Over each lamp bank of a disinfecting robot, two small radars watch for people, so that the ultraviolet goes out in time. Design the part that hangs a pair of them under the roof. Distances are from the robot's centreline and the roof plate's underside, lengthwise from the bank's middle.
- Each radar is 60 × 20 × 12 mm and 25 g, with 3.8 mm ear holes 72 mm apart lengthwise.
- The middle of its back must sit 223 mm out and 13 mm down, at 80 mm to either side of the bank's middle, facing outward and 40 degrees below level.
- No metal may stand in front of the radars.
- A plastic pane's inner face is 240 mm out.
- The roof has 4.1 mm holes 205 mm out, at ±100 mm lengthwise.
- 200 a year, for both flanks.

Aim matters here and strength does not, since a pair weighs 50 g. One bend fixes the angle for both radars at once, where two separate brackets could each be set wrong.

The piece is a strip of 2 mm aluminium, 250 mm long, which reaches past the outer ears of both radars. One leaf lies flat under the roof and is held by two rivets. The other folds back under it to an inside angle of 50 degrees, so that its outer face looks 40 degrees below level. The radars sit on that face, with all the metal behind them. The leaf is only 29 mm wide and ends just below the radars' bodies, and their outer corners stay a little over 1 mm inside the pane.

Holes of 2.7 mm take 3.5 mm tapping screws, so no nuts are needed in the tight space behind. The bracket is symmetrical about its middle, and turned round it serves the other flank.

CAD program (FreeCAD, mm):

```python
"""Radar bracket. x is from the robot's centreline, y from the bank's middle, and z from the floor: the roof plate's underside is at z = 1526."""

import math
import FreeCAD as App
import Part
from FreeCAD import Vector

FRAME_X = 195
ROOF_Z, ROOF_T = 1526, 3
RADAR_SIZE, RADAR_SEAT, RADAR_PITCH, RADAR_TILT = (60, 20, 12), (223, 1513), 160, 40  # they look down over the lamps, clear of metal to 70 degrees below level
UP = Vector(0, 0, 1)
PILOT = {2.9: 2.3, 3.5: 2.7, 4.2: 3.3}
RIVET_HOLE = {4: 4.1, 4.8: 4.9}


def both(size, about=0):
    return (about + size, about - size)


def drill(shape, places, way, d, depth):
    """Cuts holes that reach the depth below and above their places, along 'way'."""
    return shape.cut([Part.makeCylinder(d / 2, 2 * depth, p - way * depth, way) for p in places])


def make_radar_bracket():
    (x, z), tilt = RADAR_SEAT, math.radians(RADAR_TILT)
    t = 2
    inner, outer = t, 2 * t  # bend radii
    start, end = min(both(RADAR_PITCH / 2 + 45)), max(both(RADAR_PITCH / 2 + 45))
    out = Vector(math.cos(tilt), 0, -math.sin(tilt))  # the way the radars look

    foot = Vector(x - 12 * math.sin(tilt), start, z - 12 * math.cos(tilt))
    corner = Vector(x + (ROOF_Z - z) * math.tan(tilt), start, ROOF_Z)
    turn = math.pi / 2 + tilt
    centre = corner - Vector(outer * math.tan(turn / 2), 0, outer)

    def on_bend(r, angle):
        return centre + Vector(r * math.cos(angle), 0, r * math.sin(angle))

    first, middle, last = -tilt, -tilt + turn / 2, math.pi / 2
    roof_end = Vector(FRAME_X, start, ROOF_Z)
    roof_end_low = roof_end - UP * t
    foot_back = foot - out * t

    # The section of the bent sheet
    section = Part.Wire([
        Part.LineSegment(foot, on_bend(outer, first)).toShape(),
        Part.Arc(on_bend(outer, first), on_bend(outer, middle), on_bend(outer, last)).toShape(),
        Part.LineSegment(on_bend(outer, last), roof_end).toShape(),
        Part.LineSegment(roof_end, roof_end_low).toShape(),
        Part.LineSegment(roof_end_low, on_bend(inner, last)).toShape(),
        Part.Arc(on_bend(inner, last), on_bend(inner, middle), on_bend(inner, first)).toShape(),
        Part.LineSegment(on_bend(inner, first), foot_back).toShape(),
        Part.LineSegment(foot_back, foot).toShape(),
    ])
    bracket = Part.Face(section).extrude(Vector(0, end - start, 0))

    radar_holes = [
        Vector(x, y, z) + out * 2
        for seat in both(RADAR_PITCH / 2)
        for y in both(RADAR_SIZE[0] / 2 + 6, seat)
    ]
    radar_rivets = [Vector(205, y, ROOF_Z + ROOF_T) for y in both(100)]
    bracket = drill(bracket, radar_holes, out, PILOT[3.5], 5)
    bracket = drill(bracket, radar_rivets, UP, RIVET_HOLE[4], 6)
    return bracket


result = make_radar_bracket()
Part.show(result)
```
